This seal keeps rain out of the electronics tub of a robotic mower, and must survive a few openings for repair. It lies in a groove 4.4 mm wide and 2.7 mm deep, which a flat cover closes. The groove's inner wall follows these corners (x, y, radius in mm): (75, −443, 40), (160, −345, 50), (160, 130, 24), (−160, 130, 24), (−160, −150, 24), (−52, −150, 20), (−52, −356, 20), (−128, −356, 14), (−128, −398, 30), (−75, −443, 40). The cover's screws stand outside the groove and pull it down onto the groove's rim. The yearly need is 15,000.

The cover stops on the groove's rim, so the seal's height alone sets the squeeze. I choose closed-cell foam 4 mm thick. Closed to 2.7 mm it is squeezed by (4 − 2.7) / 4 = 33%, enough to follow small waves in two large mouldings without bowing the cover between its screws. A solid rubber strip would need far more force over a run of about 1.8 m.

The ring is 4.1 mm wide, with 0.15 mm of room on each side, so it drops into the groove without being stretched or folded. It is cut in one piece with a steel rule. That wastes the foam inside the ring, but leaves no butt joint to leak and no length to trim at assembly.

The part in FreeCAD (millimetres):

```python
"""Cover gasket. Closed-cell foam, squeezed by a third."""

import math
import FreeCAD as App
import Part
from FreeCAD import Vector

TUB = [(75, -443, 40), (160, -345, 50), (160, 130, 24), (-160, 130, 24), (-160, -150, 24), (-52, -150, 20), (-52, -356, 20), (-128, -356, 14), (-128, -398, 30), (-75, -443, 40)]
GROOVE_W = 4.4
GASKET_H = 4
GASKET_EDGES = (0.15, GROOVE_W - 0.15)  # inner and outer, from the tub's wall


def outline(corners, grow=0):
    """A closed wire through corners (u, v, radius), counter-clockwise, moved outward by grow."""
    edges, ends = [], []
    for k, corner in enumerate(corners):
        before, at, after = (Vector(c[0], c[1], 0) for c in (corners[k - 1], corner, corners[(k + 1) % len(corners)]))
        a, b = (at - before).normalize(), (after - at).normalize()
        turn = math.atan2(a.cross(b).z, a.dot(b))
        out = Vector(a.y + b.y, -a.x - b.x, 0).normalize()
        at = at + out * (grow / math.cos(turn / 2))
        r = max(corner[2] + grow * math.copysign(1, turn), 0.3)
        back = r * math.tan(abs(turn) / 2)
        ends.append((at - a * back, at - out * math.copysign(r / math.cos(turn / 2) - r, turn), at + b * back))
    for (start, middle, end), following in zip(ends, ends[1:] + ends[:1]):
        edges.append(Part.Arc(start, middle, end).toShape())
        edges.append(Part.LineSegment(end, following[0]).toShape())
    return Part.Wire(edges)


def prism(corners, height, grow=0):
    """The outline at z = 0, carried up to height."""
    return Part.Face(outline(corners, grow)).extrude(Vector(0, 0, height))


gasket = prism(TUB, GASKET_H, grow=GASKET_EDGES[1])
gasket = gasket.cut(prism(TUB, GASKET_H, grow=GASKET_EDGES[0]))

result = gasket
Part.show(result)
```
